Carries a drone's foam tailplane and fin on the end of its tail boom, and must come off for repair.

- Datum: centre plane, y aft from the wing's leading edge, z up from the belly.
- Boom: 12 mm tube on z 46.5, ending at y 294. It has M2 threads at both sides at y 272.5 and 288.
- Tailplane: slides on from behind. Its centre, 15.3 mm wide, is 5.4 mm thick, z 45.4 to 50.8, from y 334 to 398.6, with thicker foam behind; ahead of y 334 it is notched 15.3 mm wide.
- Fin: stands at z 55 from y 297 to 397, with a tenon 3.6 mm wide and 2.6 mm deep, y 303 to 380.
- Leads with small plugs, 8 × 10 × 3.9 mm, leave the boom for a servo and a compass in the tailplane, going out sideways at y 354, and must stay reachable.
- Load: 5 N up or down at y 380 in a fast dive.
- Sun all day. 3,000 a year.

This piece stands in the open, so it is ASA, which keeps its strength and colour in sun. Injection moulding gives all its seats at once.

It is a round body, 18.2 mm across, from y 266 to 398.5. The front 28 mm sleeve the boom. A 1.4 mm slit underneath lets four countersunk cross screws draw the sleeve tight, so it needs no glue there and comes off again.

Behind, the body becomes a fork with flat sides 15.2 mm apart. The tailplane slides between its upper and lower prong and is glued on broad faces. 5 N acting 46 mm behind the slot's root gives 230 N·mm; the 4.2 mm upper prong, weakened by the fin's mortise, would see about 11 MPa if it carried this alone. A flat with a mortise on top sets the fin upright.

Channels 10.3 mm wide at the mouth and 9.9 mm at the highest roof hollow the body from below. They save weight, keep the walls to about 4 mm, and leave leads and plugs open to reach. The walls are still uneven, from 1.2 mm under the tailplane to 4.2 mm in the upper prong, so the thick ones may show sink marks. A cross notch at y 354 lets the leads out to servo and compass.

The model, in CadQuery:

```python
"""Tail socket."""

import math
import cadquery as cq

FIT = 0.1  # room round a piece that is glued in
LEAD_IN = 0.3  # chamfer at the mouth of a seat
DRAFT = 2  # of the notch for the leads, degrees
TAPER, DEEP_TAPER = 1, 0.6  # draft of the injection mouldings, and of their deep ribs and bores, degrees
SHELL = 1.2
M2_CLEAR = 2.2
EDGE = 3  # the thinnest foam that fills; from there a trailing edge runs out over the same length
BOOM_D = 12
BOOM_Y = (122, 294)
BOOM_Z = 46.5
TAIL_SOCKET_D, TAIL_SOCKET_Y, TAIL_SCREW_Y, TAIL_SCREW_X, TAIL_PRONG = 18.2, (266, 398.5), (272.5, 288), 8.8, 15.2
TAIL_SLIT, TAIL_CHANNEL_WIDTH, TAIL_CHANNEL_END = 1.4, 10.6, 396  # in the socket's underside
TAIL_Z, TAIL_TONGUE, TAIL_TONGUE_Y = 48, (45.4, 50.8), 334
TAIL_ROOT = (0, 325.5, TAIL_Z, 434.5, TAIL_Z, 7, EDGE)
FIN_ROOT = (55, 296.8, 0, 397.3, 0, 6.5, EDGE)
FIN_TENON_WIDTH, FIN_TENON_Y, FIN_TENON_DEPTH = 3.6, (303, 380), 2.6
TAIL_LEAD, TAIL_NOTCH = (354, 41.2), 3.5  # y, z and width of the notches for the leads of servo and compass
TAIL_CHANNEL_TOPS = (TAIL_TONGUE[1], TAIL_TONGUE[0] - SHELL)  # ahead of the tailplane, and under it


def block(xs, ys, zs):
    """A box between the given limits."""
    size = [b - a for a, b in (xs, ys, zs)]
    return cq.Workplane("XY").box(*size, centered=False).translate((xs[0], ys[0], zs[0]))


def upward_wedge(width, ys, zs):
    """A drafted box astride the middle, which narrows toward its top."""
    return (
        cq.Workplane("XY", origin=(0, sum(ys) / 2, zs[0]))
        .rect(width, ys[1] - ys[0])
        .extrude(zs[1] - zs[0], taper=TAPER)
    )


def tongue_slot():
    """One half of the slot for the tailplane's tongue; it widens outward."""
    depth, rear = 12, TAIL_SOCKET_Y[1] + 1
    grow = depth * math.tan(math.radians(DEEP_TAPER))
    return (
        cq.Workplane("ZY", origin=(depth, (TAIL_TONGUE_Y + rear) / 2, sum(TAIL_TONGUE) / 2))
        .rect(TAIL_TONGUE[1] - TAIL_TONGUE[0] + 2 * grow, rear - TAIL_TONGUE_Y + 2 * grow)
        .extrude(depth, taper=DEEP_TAPER)
    )


def groove(y, z, d, mouth):
    """A drafted groove along x with a round floor, which widens toward its mouth."""
    r, grow = d / 2, (z - mouth) * math.tan(math.radians(DRAFT))
    return (
        cq.Workplane("YZ")
        .moveTo(y + r, z)
        .threePointArc((y, z + r), (y - r, z))
        .lineTo(y - r - grow, mouth)
        .lineTo(y + r + grow, mouth)
        .close()
        .extrude(12, both=True)
    )


def fin_tenon():
    return (
        cq.Workplane("YX", origin=(0, sum(FIN_TENON_Y) / 2, FIN_ROOT[0]))
        .rect(FIN_TENON_Y[1] - FIN_TENON_Y[0], FIN_TENON_WIDTH)
        .extrude(FIN_TENON_DEPTH, taper=TAPER)
    )


def countersink(y):
    """Room for a countersunk M2 screw on the +x side, its shank toward the middle."""
    r = M2_CLEAR / 2
    return (
        cq.Workplane("XY", origin=(TAIL_SCREW_X, y, BOOM_Z))
        .polyline([(2, 0), (2, 2.3), (-0.05, 2.3), (-0.05, 2.24), (-1.15, r), (-6, r), (-6, 0)])
        .close()
        .revolve(360, (0, 0, 0), (1, 0, 0))
    )


def boom_seat(mouth, floor):
    """A drafted bore for the boom, with a lead-in."""
    r, depth = (BOOM_D + FIT / 2) / 2, floor - mouth
    wide = r + depth * math.tan(math.radians(DEEP_TAPER))
    return (
        cq.Workplane("XY", origin=(0, mouth, BOOM_Z))
        .polyline([(0, 0), (wide + LEAD_IN, 0), (wide, LEAD_IN), (r, depth), (0, depth)])
        .close()
        .revolve(360, (0, 0, 0), (0, 1, 0))
    )


def tail_channels():
    """Moulded from below: they hollow the socket, and the leads and their plugs are laid in them."""
    return [
        upward_wedge(TAIL_CHANNEL_WIDTH, (BOOM_Y[1], end), (30, top))
        for top, end in zip(TAIL_CHANNEL_TOPS, (TAIL_TONGUE_Y - 1.5, TAIL_CHANNEL_END))
    ]


def tail_slit():
    """It lets the screws draw the socket tight on the boom."""
    return upward_wedge(TAIL_SLIT, (TAIL_SOCKET_Y[0] - 1, BOOM_Y[1] + 1), (BOOM_Z - TAIL_SOCKET_D / 2, BOOM_Z))


(front, rear), half = TAIL_SOCKET_Y, TAIL_PRONG / 2
socket = (
    cq.Workplane("XZ", origin=(0, front, BOOM_Z))
    .circle(TAIL_SOCKET_D / 2)
    .extrude(front - rear)
    .faces("<Y").edges().fillet(1.8)
    .faces(">Y").edges().fillet(3)
)

# flats for the tailplane's shoulders, and the slot for its tongue
for tool in (block((half, 12), (TAIL_ROOT[1] + 2, rear), (30, 60)), tongue_slot()):
    socket = socket.cut(tool).cut(tool.mirror("YZ"))

socket = socket.cut(block((-half, half), (FIN_ROOT[1] - FIT, rear), (FIN_ROOT[0], 60)))  # the fin's seat
for tool in (fin_tenon(), boom_seat(front, BOOM_Y[1] + 0.5), tail_slit(), *tail_channels(), groove(*TAIL_LEAD, TAIL_NOTCH, 30)):
    socket = socket.cut(tool)

for y in TAIL_SCREW_Y:
    screw = countersink(y)
    socket = socket.cut(screw).cut(screw.mirror("YZ"))

result = socket
```
